Backbone of a 6 kg mains-powered controller; everything is fixed to it, and it is the earth path.
- Datum: middle of front wall's outer face, bench level; x right, y back, z up. "a/b" means both.
- Floor underside z 14; rear face y 402; side panels' inner faces x ±96.8; cover's z 122.8.
- Side screws M3 (y,z): (10,43) (26/392,97.5) (392,27). Cover M3 (x,y): (0,10) (-48,391).
- Front (x,z): 158x91 board passes, centre (0,67); M4 (±86,105); M3 studs (±87,27).
- Rear (x,z): fan (6,81.5), bore 76, M3 on 71.5; receptacles (65.5,72) (-53.5,78.5), body 25.4, M3 on 27; (-73,39), body 31.4, M3 on 31.8; breaker (70,105), 29.5x14.5, M3 ±19; sockets 48x13 (62,27.5), 31x13 (11.5,27.5); lead 9.5 (-21,36); plug 20 (-79.5,107); M4 (84.5,47.5); M3 (-45/72.5,47.5).
- Floor (x,y): M3 (85,33/119) (3/25,361) (14/-22,141/281) (±87,344); M3 posts (81,159/321) (76,101) (-89,101/211/321) (-4/64,37/67); M4 feet (±68,18/344); M4 studs (42,345) (-62,378); 4.8 snaps (-40/28,341) (-47,368).
- 1,500 yearly.

Because every neighbour is located from this piece, the floor and both end walls are one sheet, with no joint to add error or earth resistance. It is 1.2 mm DC01 steel, cut flat, folded with one 1.2 mm inside radius and powder-coated, with the earth contacts left bare.

The end walls turn in 17 mm flanges for the side screws. At the top of the front wall they lengthen to 33 mm, to reach the screws at y 26. Two 20 mm tabs take the cover screws, with 3 mm reliefs beside them.

Thin sheet holds too little thread, so M3 holes that need a thread get 1.1 mm collars, which makes 2.3 mm of thread. Posts, feet and studs get plain holes for clinched fasteners. Holes that must line up across bends are 4 mm for M3.

The front opening is 160 x 94, so the board passes with 1 mm at each side. The socket windows start at z 19, 2.6 mm above the end of the floor bend.

CAD program (CadQuery, mm):

```python
"""Chassis. Floor, subpanel and rear panel in one sheet."""

import cadquery as cq

T, R = 1.2, 1.2  # sheet, inside bend radius
BEND = T + R
HALF, LENGTH, FLOOR, TOP = 98, 403, 14, 124
INNER = HALF - T
CEILING = TOP - T
REAR = LENGTH - 1
WALL_HALF, WALL_TOP = INNER - BEND, CEILING - 0.4
COLLAR = 1.1
CLEAR3 = 3.4
LOOSE3, PLAY = 4, 0.8  # M3 holes that line up across bends; cut-outs over their units
POST, POST4 = 4.2, 5.4  # shanks of M3 and M4 self-clinching fasteners
FLANGE, FLANGE_Z, EAR, EAR_Z = 17, (19, 103.5), 33, 89
TOP_SCREWS, TAB, RELIEF = [(0, 10), (-48, 391)], 20, 3
SCREW_Y = [26 + 122 * i for i in range(4)]
SIDE_Z = 97.5
FLANGE_SCREWS = [(10, 43), (SCREW_Y[0], SIDE_Z), (SCREW_Y[3], SIDE_Z), (SCREW_Y[3], 27)]
STRIP_Y = 76
STRIP_FEET = [(85, STRIP_Y + s * 43) for s in (-1, 1)]
FOOT_Y = (18, 344)
FEET = [(x, y) for x in (-68, 68) for y in FOOT_Y]
TIE_X = 87
TIE_Y = FOOT_Y[1]
TIE_SCREWS = [(-TIE_X, TIE_Y), (TIE_X, TIE_Y)]
EARTH_STUDS = [(42, 345), (-62, 378)]  # the mains earth's own; pump earth and sensor screen
PLATE_Z = 67
FACE_SCREWS = [(-86, 105), (86, 105)]
FACE_STUDS = [(-87, 27), (87, 27)]
OPENING = (160, 94)
FAN = (6, 81.5)
FAN_PITCH = 71.5
FAN_BORE = 76
FAN_LEAD, BUSH_D = (-21, 36), 9.5  # below the fan, and wide enough for its plug
FAN_TIE = (-47, 368)  # strain relief of the fan's leads, on the floor
BREAKER = (70, 105)
BEZEL = (29.5, 14.5)
BREAKER_PITCH = 38
MAINS, MOTOR, PITCH_18, BODY_18 = (65.5, 72), (-53.5, 78.5), 27, 25.4  # MIL-DTL-5015 shell 18
BEARINGS, PITCH_22, BODY_22 = (-73, 39), 31.8, 31.4  # MIL-DTL-26482 shell 22
BLANK, BLANK_HOLE = (-79.5, 107), 20
EARTH, SHELF_SCREWS = (84.5, 47.5), [(-45, 47.5), (72.5, 47.5)]
REMOTE_X = 62
PORT_Z = 27.5
PORT_WINDOWS = [(REMOTE_X, 28.5, 55, 19), (10.5, PORT_Z, 34, 17)]  # sills clear of the bend
SNAP_HOLE = 4.8
SHELF_FEET = [(3, 361), (25, 361)]
CHOKE, CHOKE_PITCH = (30, 52), (68, 30)
TUNNEL = (-4, 211)
SINK_ROOT = 15
SINK_FACE = 21
SINK_MID = (SINK_ROOT + SINK_FACE) / 2
SINK_FEET = [(SINK_MID, y) for y in (-70, 70)]
BAFFLE_FEET = [(-40, 341), (28, 341)]
BOND_POST = (80, -110)  # earths the bus return
POWER_POSTS = [(85, 110), (85, -52), BOND_POST]
INVERTER_POSTS = [(85, -110), (85, 0), (85, 110)]
STAGES = (1, -1)  # converter, inverter: half a turn apart about the tunnel

# outer faces of the sheet
FRONT_FACE = cq.Plane.named("XZ")
REAR_FACE = cq.Plane.named("XZ", (0, REAR, 0))
UNDERSIDE = cq.Plane.named("XY", (0, 0, FLOOR))
TOP_FACE = cq.Plane.named("XY", (0, 0, CEILING))
LEFT_FACE = cq.Plane.named("YZ", (-INNER, 0, 0))
RIGHT_FACE = cq.Plane.named("YZ", (INNER, 0, 0))


def square(at, across, along=None):
    return [(at[0] + i * across / 2, at[1] + j * (along or across) / 2) for i in (-1, 1) for j in (-1, 1)]


def staged(stage, points):
    return [(TUNNEL[0] + stage * x, TUNNEL[1] + stage * y) for x, y in points]


SHELL_SCREWS = square(MAINS, PITCH_18) + square(MOTOR, PITCH_18) + square(BEARINGS, PITCH_22)
BREAKER_SCREWS = [(BREAKER[0] + s * BREAKER_PITCH / 2, BREAKER[1]) for s in (-1, 1)]
REAR_HOLES = [([FAN], FAN_BORE), ([MAINS, MOTOR], BODY_18 + PLAY), ([BEARINGS], BODY_22 + PLAY), ([BLANK], BLANK_HOLE),
              ([FAN_LEAD], BUSH_D), ([EARTH], POST4), (BREAKER_SCREWS, CLEAR3), (SHELF_SCREWS, LOOSE3)]
REAR_WINDOWS = PORT_WINDOWS + [(*BREAKER, BEZEL[0] + PLAY, BEZEL[1] + PLAY)]
LOWER_POSTS = staged(STAGES[0], POWER_POSTS) + staged(STAGES[1], INVERTER_POSTS)
CHOKE_POSTS = square(CHOKE, *CHOKE_PITCH)
FLOOR_SCREWS = STRIP_FEET + SHELF_FEET + [p for stage in STAGES for p in staged(stage, SINK_FEET)]


def folded(plane, *corners, t=T, r=R):
    """Section of a bent sheet, from the corners of its middle line."""
    section = cq.Workplane(plane)
    for back in (False, True):  # up one side of the sheet, down the other
        path = [cq.Vector(*c) for c in (corners[::-1] if back else corners)]
        runs = [(b - a).normalized() for a, b in zip(path, path[1:])]
        offsets = [cq.Vector(-u.y, u.x) * (t / 2) for u in runs]
        start, end = path[0] + offsets[0], path[-1] + offsets[-1]
        section = section.lineTo(start.x, start.y) if back else section.moveTo(start.x, start.y)
        for i, middle in enumerate(path[1:-1]):
            u, v = runs[i], runs[i + 1]
            corner = middle + offsets[i] + offsets[i + 1]
            radius = r + t / 2 - u.cross(v).z * t / 2
            a, b = corner - u * radius, corner + v * radius
            section = section.lineTo(a.x, a.y).tangentArcPoint((b.x, b.y), relative=False)
        section = section.lineTo(end.x, end.y)
    return section.close()


def holes(plane, places, d, depth=T):
    return cq.Workplane(plane).pushPoints(places).circle(d / 2).extrude(depth, both=True)


def window(plane, x, z, w, h):
    return cq.Workplane(plane).center(x, z).rect(w, h).extrude(T, both=True)


chassis = folded(
    "YZ", (T / 2, WALL_TOP), (T / 2, FLOOR + T / 2), (REAR - T / 2, FLOOR + T / 2), (REAR - T / 2, WALL_TOP)
).extrude(WALL_HALF, both=True)

x, z = INNER - T / 2, CEILING - T / 2
for wall, tip, low in ((T / 2, FLANGE, FLANGE_Z[0]), (T / 2, EAR, EAR_Z), (REAR - T / 2, REAR - FLANGE, FLANGE_Z[0])):
    plane = cq.Plane.named("XY", (0, 0, low))
    chassis = chassis.union(folded(plane, (-x, tip), (-x, wall), (x, wall), (x, tip)).extrude(FLANGE_Z[1] - low))

for (at, _), wall, tip in zip(TOP_SCREWS, (T / 2, REAR - T / 2), (FLANGE, REAR - FLANGE)):
    relief = (
        cq.Workplane("XY")
        .box(TAB + 2 * RELIEF, T, RELIEF, centered=(True, True, False))
        .translate((at, wall, WALL_TOP - RELIEF))
    )
    plane = cq.Plane.named("YZ", (at, 0, 0))
    tab = folded(plane, (wall, WALL_TOP - RELIEF), (wall, z), (tip, z)).extrude(TAB / 2, both=True)
    chassis = chassis.cut(relief).union(tab)

chassis = chassis.cut(window(FRONT_FACE, 0, PLATE_Z, *OPENING))
for opening in REAR_WINDOWS:
    chassis = chassis.cut(window(REAR_FACE, *opening))

for places, d in REAR_HOLES:
    chassis = chassis.cut(holes(REAR_FACE, places, d))
chassis = (
    chassis
    .cut(holes(FRONT_FACE, FACE_STUDS, CLEAR3))
    .cut(holes(FRONT_FACE, FACE_SCREWS, POST4))
    .cut(holes(UNDERSIDE, FLOOR_SCREWS, LOOSE3))
    .cut(holes(UNDERSIDE, LOWER_POSTS + CHOKE_POSTS, POST))
    .cut(holes(UNDERSIDE, FEET, POST4))
    .cut(holes(UNDERSIDE, EARTH_STUDS, 4))
    .cut(holes(UNDERSIDE, BAFFLE_FEET + [FAN_TIE], SNAP_HOLE))
)

# Extruded and tapped holes, nearly as long as a nut; the collar stands behind the sheet.
for plane, inward, places in (
    (REAR_FACE, 1, SHELL_SCREWS + square(FAN, FAN_PITCH)),
    (TOP_FACE, -1, TOP_SCREWS),
    (LEFT_FACE, 1, FLANGE_SCREWS),
    (RIGHT_FACE, -1, FLANGE_SCREWS),
    (UNDERSIDE, 1, TIE_SCREWS),
):
    collars = cq.Workplane(plane).pushPoints(places).circle((3 + T) / 2).extrude(inward * (T + COLLAR))
    chassis = chassis.union(collars).cut(holes(plane, places, 3, T + COLLAR))

result = chassis
```
